Two upright supports carry the hinge of a pallet truck's steering handle; 1,000 are made a year. Each stands on a flat steel disc that swivels with the handle. The hinge, a 20 mm shaft, lies 43 mm above the disc and 22 mm ahead of the swivel axis. A 10 mm pin in the handle, 24 mm from the shaft, shows the handle's position: it must be stopped 8 degrees forward of upright and again 80 degrees further down. A person can push the handle against the lower stop with 136 N m, shared by both supports. On the outer face sits a rotary damper, held by two M4 screws 28 mm to either side of the shaft, under a round cap of 70 mm diameter.

Bearing, stops and damper fixing all fit in one flat plate, laser-cut from 10 mm S355 and welded upright on the disc. Its head is a circle of 70 mm, so it lines up with the cap. The foot is 62 mm long and reaches backward, to 24 mm behind the swivel axis, which gives the weld a long base.

The stops are the two ends of an arc slot, whose flanks stay 0.6 mm off the pin. At the lower end the pin presses with 136 / 0.024 = 5.7 kN, or 2.8 kN on each plate. The pin reaches 9 mm into each plate, so over 10 x 9 mm that is 31 MPa. About 7 mm of steel remains between the slot and the shaft's hole.

That hole is 23 mm, for a dry, PTFE-lined bush. It is reamed in line with the opposite plate after welding, so the shaft doesn't bind. The damper's M4 threads are tapped right through, and the same plate serves both sides.

The model, in CadQuery:

```python
"""Turret lug, drawn flat: x runs backward and y up, from the floor under the drive wheel's steering axis.
The disc's top is at y = 655, and the handle's swivel axis at x = -115."""

from math import cos, degrees, radians, sin
import cadquery as cq

SIDES = (-1, 1)


def polar(r, angle, centre=(0, 0)):
    return centre[0] + r * cos(radians(angle)), centre[1] + r * sin(radians(angle))


def arc_slot(r, start, end, width, centre=(0, 0)):
    inner, outer, middle = r - width / 2, r + width / 2, (start + end) / 2
    return (
        cq.Workplane("XY")
        .moveTo(*polar(inner, start, centre))
        .threePointArc(polar(inner, middle, centre), polar(inner, end, centre))
        .threePointArc(polar(width / 2, end + 90, polar(r, end, centre)), polar(outer, end, centre))
        .threePointArc(polar(outer, middle, centre), polar(outer, start, centre))
        .threePointArc(polar(width / 2, start - 90, polar(r, start, centre)), polar(inner, start, centre))
        .close()
    )


def stop_slot(r, start, end, pin, centre=(0, 0)):
    """An arc slot whose ends stop a pin at these two angles, and whose flanks stay 0.6 clear of it."""
    short = degrees(0.55 / r)
    return arc_slot(r, start + short, end - short, pin + 1.2, centre)


CHEEK_T = 10
BUSH_20 = 23
TURRET_Z = 643
TURRET_T = 12
TURRET_TOP = TURRET_Z + TURRET_T
TILLER_PIVOT = (-137, 698)
TILLER_LEAN = 8
TILLER_RANGE = 80
FOOT_R = 34
TILLER_STOP_R = 24
TILLER_STOP_D = 10
DAMPER_EAR_R = 28
DAMPER_ANGLE = 45


def make_turret_lug():
    y, z = TILLER_PIVOT
    foot = (
        cq.Workplane("XY")
        .polyline([(y - 16, TURRET_TOP), (y + 46, TURRET_TOP), (y + FOOT_R - 2, z + 8), (y - 16, z)])
        .close()
        .extrude(CHEEK_T)
    )
    slot = stop_slot(TILLER_STOP_R, 90 + TILLER_LEAN, 90 + TILLER_LEAN + TILLER_RANGE, TILLER_STOP_D, TILLER_PIVOT)
    return (
        cq.Workplane("XY")
        .pushPoints([TILLER_PIVOT])
        .circle(FOOT_R + 1)
        .extrude(CHEEK_T)
        .union(foot)
        .pushPoints([TILLER_PIVOT])
        .circle(BUSH_20 / 2)
        .cutThruAll()
        .pushPoints([polar(s * DAMPER_EAR_R, DAMPER_ANGLE, TILLER_PIVOT) for s in SIDES])
        .circle(4 / 2)
        .cutThruAll()
        .cut(slot.extrude(CHEEK_T))  # ends the tiller's travel both ways
    )


result = make_turret_lug()
```
